Above a robot's goods bay is a head full of cables. The ceiling plate between them has a notch at the front, through which a guest reaches in, and this piece must close the gap between the notch's edge and the door that turns above.

Origin: door axis, top of the plate; y points away from the guest. The notch runs outward from radius 96 mm, 46° to each side of −y, with 6 mm corners. The plate ends at radius 188. It has M4 threads at (±115, −97) and (0, −86).

The door's underside is 29 mm up at radius 92 and falls straight to a corner 8.6 mm up at radius 194, rounded 25 mm. Inside radius 91.5 a door arm passes 26 mm up. The door turns 90° and must never touch.

Loads are only stray hands and splashes. Quantity: 3,000 yearly.

This is a thin wall that follows a curved notch and a sloping ceiling, which is easy to mould and awkward to fold, so I use ABS and injection moulding.

The wall stands along the notch's edge and its top is cut to the door's own underside, 2 mm lower. That leaves a gap too small for a finger wherever the door stands above it, because the door's shape is turned about the same axis. The wall is about 26 mm high at the back and falls to about 7 mm at the ends, where it stops at radius 182.

It is 2.8 mm thick at the plate and thins to about 1.9 mm at its highest, from 1 degree of draft on both faces. It stays outside radius 93, so the door arm passes. A flange 16 mm wide lies on the plate and takes three M4 screws. The corner between wall and flange has a 1.5 mm radius.

The part in CadQuery (millimetres):

```python
"""Lintel. A wall round the roof plate's notch, up to 2 under the door, which shuts the head off from the bay.

z counts from the floor under the robot: the plate's top, the brief's origin, is at z = 872.
"""

import math
import cadquery as cq

FAR = 300
CLEAR = {3: 3.4, 4: 4.5, 5: 5.5, 6: 6.6}  # ISO 273 clearance holes
WALL = 3
DRAFT = 1
COVE = WALL / 2
DOOR_R = 197
DOOR_FOOT_Z, DOOR_SHOULDER_Z, DOOR_ROUND, DOOR_TOP = 608, 883, 28, (92, 904)
DOOR_FLANGE_R = 183.5
PLATE_T = 4
ROOF_Z = 868
ROOF_NOTCH_R = 96
ROOF_NOTCH_HALF = 46
ROOF_TOP = ROOF_Z + PLATE_T
LINTEL_T, LINTEL_FLANGE, LINTEL_R, LINTEL_SCREWS = 2.8, 16, 182, [(-115, -97), (0, -86), (115, -97)]


def polar(radius, bearing):
    return radius * math.sin(math.radians(bearing)), -radius * math.cos(math.radians(bearing))


def lean(height, angle=DRAFT):
    return height * math.tan(math.radians(angle))


def level(z):
    return cq.Workplane("XY", origin=(0, 0, z))


def door_room(grown=0):
    """The room that the door leaf turns in."""
    top_r, top_z = DOOR_TOP
    return (
        cq.Workplane("XZ")
        .polyline([
            (0, DOOR_FOOT_Z - grown - lean(DOOR_FLANGE_R)),
            (DOOR_R + grown, DOOR_FOOT_Z - grown + lean(DOOR_R + grown - DOOR_FLANGE_R)),
            (DOOR_R + grown, DOOR_SHOULDER_Z + 0.8 * grown),
            (top_r, top_z + grown),
            (0, top_z + grown + lean(top_r)),
        ])
        .close()
        .revolve(360, (0, 0, 0), (0, 1, 0))
        .edges(cq.selectors.RadiusNthSelector(-1))
        .edges(">Z")
        .fillet(DOOR_ROUND + grown)
    )


def sector(inner, outer, start, end, z=0):
    """Part of a ring between two bearings."""
    middle = (start + end) / 2
    return (
        level(z)
        .moveTo(*polar(outer, start))
        .threePointArc(polar(outer, middle), polar(outer, end))
        .lineTo(*polar(inner, end))
        .threePointArc(polar(inner, middle), polar(inner, start))
        .close()
    )


def roof_notch(grown=0):
    # in by 6 and out again rounds the corners
    return (
        sector(ROOF_NOTCH_R, FAR, -ROOF_NOTCH_HALF, ROOF_NOTCH_HALF, ROOF_TOP)
        .offset2D(-6)
        .offset2D(6 + grown)
    )


lintel = (
    roof_notch(LINTEL_T).extrude(30, taper=DRAFT)
    .union(roof_notch(LINTEL_FLANGE).extrude(LINTEL_T))
)

# cove between the wall and the top of the flange
flange_top = lintel.faces("|Z").faces(">Z[-2]").val()
lintel = lintel.newObject(flange_top.innerWires()[0].Edges()).fillet(COVE)

lintel = (
    lintel
    .cut(roof_notch().extrude(30, taper=-DRAFT))
    .intersect(door_room(-WALL - 2))
    .intersect(level(ROOF_TOP).circle(LINTEL_R).extrude(30, taper=DRAFT))
    .cut(level(ROOF_TOP).pushPoints(LINTEL_SCREWS).circle(CLEAR[4] / 2).extrude(30))
)

result = lintel
```
